- Joins a motor's shaft to a driven shaft in line with it. Four serve each vehicle: three drive propellers, one a gripper's screw.
- Datum: the motor's mounting face.
- Motor shaft: 6 mm, ends at 14 mm, with a flat 2.5 mm from its axis from 3 mm on. A boss 2 mm high surrounds it.
- Driven shaft: 8 mm, steel for the propellers and bronze for the screw, with a tang 3 mm thick from 15.5 to 21.5 mm. It has its own bearings and must be free to settle endwise.
- Torque: 0.4 N m peak at 3000 rpm, or 0.55 N m peak at 60 rpm, both directions.
- Everything turns inside a 13 mm bore, in dry air.
- The shafts plug together blind.
- Output: 480 a year.

The 13 mm bore limits the outside to 12 mm, so there is no room for a clamp or a rubber element. A plain slotted sleeve does the job. It is 18 mm long and sits from 3 to 21 mm off the motor's face, clear of the boss and of the driven shaft's shoulder.

On the motor's side, two M3 set screws bear on the flat. Screws 3 mm long end 5.5 mm from the axis, below the surface. At the other end a slot 3.1 mm wide and 6 deep takes the tang. The 0.1 mm of play lets it slide in blind, and 0.5 mm at the bottom lets the driven shaft find its own place endwise.

At 0.55 N m the tang presses on about 1.1 × 5.5 mm each side, with roughly 14 MPa. Brass C360 carries that, rubs well on the propeller shafts' steel and turns quickly. It needs no coating in dry air.

The part in FreeCAD (millimetres):

```python
"""Coupling. z = 0 is its motor end, 3 mm off the motor's mounting face. Two set screws on the motor's flat; the slot drives the tang of the shaft and lets it float."""

import FreeCAD as App
import Part
from FreeCAD import Vector

EDGE = 0.5
MOTOR_SHAFT_D = 6
COUPLING_D = 12
COUPLING_LONG = 18
COUPLING_SCREWS = (3.5, 8.5)
SCREW_D = 3
TANG_LONG = 6
COUPLING_SLOT = 3.1
X = Vector(1, 0, 0)
Z = Vector(0, 0, 1)


def outline(*points):
    """A closed face in the XZ plane."""
    corners = [Vector(x, 0, z) for x, z in points]
    return Part.Face(Part.makePolygon(corners + corners[:1]))


def coupling_section():
    r, bore = COUPLING_D / 2, MOTOR_SHAFT_D / 2
    return outline((bore, 0), (r - EDGE, 0), (r, EDGE), (r, COUPLING_LONG - EDGE), (r - EDGE, COUPLING_LONG), (bore, COUPLING_LONG))


coupling = coupling_section().revolve(Vector(0, 0, 0), Z, 360)

slot = Part.makeBox(
    COUPLING_SLOT, 2 * COUPLING_D, 2 * TANG_LONG,
    Vector(-COUPLING_SLOT / 2, -COUPLING_D, COUPLING_LONG - TANG_LONG),
)
coupling = coupling.cut(slot)

# Each screw hole goes through one wall only, from the bore outwards
for z in COUPLING_SCREWS:
    coupling = coupling.cut(Part.makeCylinder(SCREW_D / 2, COUPLING_D, Vector(0, 0, z), X))

result = coupling.removeSplitter()
Part.show(result)
```
